Cover for a tub of upright pipette tips. It keeps dust out, opens by a thumb while the tub is held, and stays open. Datum: centre of the tub's bench face, y rearward, z up, in millimetres.

What it meets:
- Tub rim, 121 × 82 outside at z 52, wall 1.3; rear wall leans in 1.5° downward.
- Pivot pins at y 38.1, z 41, from bosses ending at x ±61.0 out to x ±63.3. Diameter 3.6, two flats 2.6 apart that line up for fitting at 45° open.
- Latch bead on the front rim: 16 wide, out to y −42.5, top at z 52, crest down to z 51.1, underside sloping 65° from the wall.
- Tip rims at z 64.5, to be cleared by 1.

What it must do:
- Release at 3 to 12 N.
- Rest open at 100 to 135°, and survive 3 N on its front edge there.
- Withstand 121 °C and ethanol; show the tips inside.

Yearly need: 500,000.

A shallow tray in natural polypropylene is translucent, takes the heat and flexes enough to latch. It is injection moulded with 1.4 mm walls and 1° of draft.

Its rim laps 5 mm below the tub's, and at 21 mm high its underside clears the tips by 2.1 mm. Four ribs land on the tub's rim and set that height.

Each end has a forked ear with a 3.9 mm seat behind a 2.4 mm throat. It snaps over the pin's flats at 45°; shut or at 120° it faces the full 3.6 mm. The rear edge swings down onto the tub's wall at 120°, a stop that needs no extra feature. It is only 7.8 mm below the pin, so 3 N at the front becomes about 32 N there; the forks' hold is to be tested.

A window takes the bead, with two 0.25 mm nibs on its sill for more grip. Below it, a chamfered tongue rides over the bead and ends in a thumb lip. I estimate 9 N to open.

CAD program (CadQuery, mm):

```python
"""Lid. Its origin is the middle of its rim: when shut, y 0.2 and z 47 from the tub's datum. The base is the tub."""

import cadquery as cq
from math import radians, tan

RIB = 0.8
RIB_DRAFT = 0.5
STRIP = 0.25                                      # nibs only as deep as strips off a core
FLANK = 65                                        # underside of the base's bead, in degrees from the wall
BASE_W = 82
LID_L, LID_W, LID_H = 125.4, 86.8, 21             # at the rim
LID_WALL, LID_DRAFT, LID_R, TOP_R = 1.4, 1, 2, 1.8
LID_LAP = 5
LID_SET = 0.2                                     # behind the base's middle when shut
STOP_X, STOP_Y, STOP_OUT = 35.5, -30, 2.5         # ribs that land on the base's rim
PIN_D = 3.6
PIN_DROP = 6
PIN_PLAY = 0.3
EAR_W, EAR_H, EAR_R = 11, 11.5, 1.2
THROAT, EAR_MOUTH, EAR_LEAD = 2.4, 4.6, 22        # the fork's throat snaps over the pin's flats
TONGUE_W, TONGUE_H = 17, 7.5
THUMB_OUT, THUMB_T, THUMB_R = 1.5, 1.4, 1
TONGUE_LEAD, TONGUE_RAMP = 1.5, 40                # leads the tongue over the bead
BEAD_W = 16
BEAD = 1.5
BEAD_H = 0.9
BEAD_PLAY, WINDOW_PLAY = 0.1, 0.5                 # the bead plugs a window in the lid's wall
NIB_X, NIB_W, NIB_H = 7, 2.5, 1.5                 # on the window's sill
EAR_Y = LID_W / 2 - EAR_W / 2
NIB_Y = LID_WALL - LID_W / 2 + STRIP
SILL_Z = LID_LAP - BEAD_H - BEAD_PLAY - (NIB_Y + LID_SET + BASE_W / 2 + BEAD) / tan(radians(FLANK))


def lean(height, degrees):
    return height * tan(radians(degrees))


def facing_down(z):
    return cq.Plane(origin=(0, 0, z), xDir=(1, 0, 0), normal=(0, 0, -1))


def lid_form(wall=0):
    """The drafted block of the lid, down to the ends of its ears, less a wall."""
    grow = lean(EAR_H, LID_DRAFT) - wall
    return (
        cq.Workplane("XY", origin=(0, 0, -EAR_H))
        .rect(LID_L + 2 * grow, LID_W + 2 * grow)
        .extrude(EAR_H + LID_H - wall, taper=LID_DRAFT)
        .edges("not(<Z or >Z)")
        .fillet(LID_R - wall)
        .faces(">Z")
        .edges()
        .fillet(TOP_R - wall)
    )


room = lid_form(LID_WALL)

# What stays of the drafted shell: all above the rim, two forked ears and the tongue
fork = (
    cq.Sketch()
    .push([(EAR_Y, -EAR_H / 2)])
    .rect(EAR_W, EAR_H)
    .reset()
    .push([(EAR_Y, -PIN_DROP)])
    .circle((PIN_D + PIN_PLAY) / 2, mode="s")
    .reset()
    .push([(EAR_Y, -PIN_DROP - EAR_H / 2)])
    .rect(THROAT, EAR_H, mode="s")
    .reset()
    .push([(EAR_Y, PIN_D / 2 - EAR_H)])
    .trapezoid(EAR_MOUTH, PIN_D, 90 - EAR_LEAD, mode="s")
    .reset()
    .vertices("<Y")
    .fillet(EAR_R)
    .reset()
)
ears = (
    cq.Workplane("YZ", origin=(LID_L / 2 - LID_WALL, 0, 0))
    .placeSketch(fork)
    .extrude(2 * LID_WALL)
    .mirror("YZ", union=True)
)
tongue = (
    cq.Workplane("XY")
    .box(TONGUE_W, LID_W, TONGUE_H, centered=(True, False, False))
    .translate((0, -LID_W, -TONGUE_H))
)
lid = (
    cq.Workplane("XY")
    .box(2 * LID_L, 2 * LID_W, LID_H, centered=(True, True, False))
    .union(ears)
    .union(tongue)
    .intersect(lid_form())
    .cut(room)
)

# Thumb lip at the tongue's end
thumb = (
    cq.Workplane("XY")
    .box(TONGUE_W, THUMB_OUT, THUMB_T, centered=(True, False, False))
    .edges("|Z and <Y")
    .fillet(THUMB_R)
    .translate((0, -LID_W / 2 - THUMB_OUT, -TONGUE_H))
)
lid = lid.union(thumb)

# Lead-in at the tongue's end, window for the base's bead, and two nibs on its sill
inner = LID_WALL - LID_W / 2
lead = inner - lean(TONGUE_H, LID_DRAFT) - TONGUE_LEAD
lead_in = (
    cq.Workplane("YZ")
    .polyline([
        (lead, -TONGUE_H),
        (inner, -TONGUE_H),
        (inner, (inner - lead) / lean(1, TONGUE_RAMP) - TONGUE_H),
    ])
    .close()
    .extrude(TONGUE_W / 2, both=True)
)
window = (
    cq.Workplane("XY")
    .box(BEAD_W + 2 * WINDOW_PLAY, 4 * LID_WALL, LID_LAP + BEAD_PLAY - SILL_Z, centered=(True, True, False))
    .translate((0, -LID_W / 2, SILL_Z))
)
nibs = (
    cq.Workplane("YZ", origin=(NIB_X, 0, 0))
    .polyline([
        (inner, SILL_Z - NIB_H),
        (NIB_Y, SILL_Z - NIB_H / 2),
        (NIB_Y, SILL_Z),
        (inner, SILL_Z),
    ])
    .close()
    .extrude(NIB_W / 2, both=True)
    .mirror("YZ", union=True)
)
lid = lid.cut(lead_in).cut(window).union(nibs)

# Four ribs that land on the base's rim
reach = 2 * (LID_WALL + STOP_OUT)
root = RIB + 2 * lean(LID_H - LID_LAP, RIB_DRAFT)
ribs = (
    cq.Workplane(facing_down(LID_H))
    .pushPoints([(-STOP_X, LID_W / 2), (STOP_X, LID_W / 2)])
    .rect(root, reach)
    .pushPoints([(-LID_L / 2, -STOP_Y), (LID_L / 2, -STOP_Y)])
    .rect(reach, root)
    .extrude(LID_H - LID_LAP, taper=RIB_DRAFT)
    .intersect(room)
)

result = lid.union(ribs)
```
